- Lets a hand-turned patient table swivel a full 180° each way from its middle position, and no further.
- Datum: the top face of the fixed foot plate. In it is a straight slot, 60 mm long, 14.2 mm wide and 25 mm deep, with 5.1 mm corner radii. It lies along the swivel's circle, 193 mm from the axis and opposite the pin's middle position.
- A 12 mm pin hangs from the turning plate on the same 193 mm radius. Its end is 2 mm above the datum; the plate's underside is 17 mm above it.
- At 180° either way the pin's axis must stand at the middle of the slot.
- Load: 200 N pushed at 3.4 m, so 3.5 kN at the pin.
- Indoors, light grease. 300 a year.

A fixed stop would cost the table part of its turn, as pin and stop both have width. A loose block that the pin pushes to either end of the slot gives that width back.

Its length follows from the slot. A block of length L can shift by (60 − L)/2, and that must equal half the block plus half the pin, L/2 + 6. So L is 24 mm, and the shift is 18 mm each way.

At 14 mm wide it slides in the slot with 0.2 mm of play. At 40 mm high it stands 15 mm out of the foot, overlaps the pin by 13 mm and stays 2 mm below the turning plate, which keeps it captive.

The 3.5 kN bends it by only about 22 N/mm². C45 is chosen for the pin's repeated knocks. The block is sawn from 25 × 15 mm bright flat bar, milled to 14 × 24 mm with 5.1 mm corners, and blackened. The bar's own sharp edges would catch in the slot's corners and stop the block short of its ends.

The model, in build123d:

```python
"""Stop dog. The turntable's pin pushes it to one end of its slot or the other, so that the table stops at a full 180 degrees each way.
It stands on z = 0, the slot's floor, 25 below the top face of the foot plate; y runs along the slot"""

from build123d import *

DOG = (14, 24, 40)
DOG_R = 193
DOG_PIN = 12
DOG_TRAVEL = (DOG[1] + DOG_PIN) / 2
DOG_SLOT = (-DOG_R - DOG[0] / 2 - 0.1, DOG[0] / 2 + 0.1 - DOG_R, -DOG_TRAVEL - DOG[1] / 2, DOG_TRAVEL + DOG[1] / 2, 5.1)

with BuildPart() as p:
    with BuildSketch():
        RectangleRounded(*DOG[:2], DOG_SLOT[4])
    extrude(amount=DOG[2])

result = p.part
```
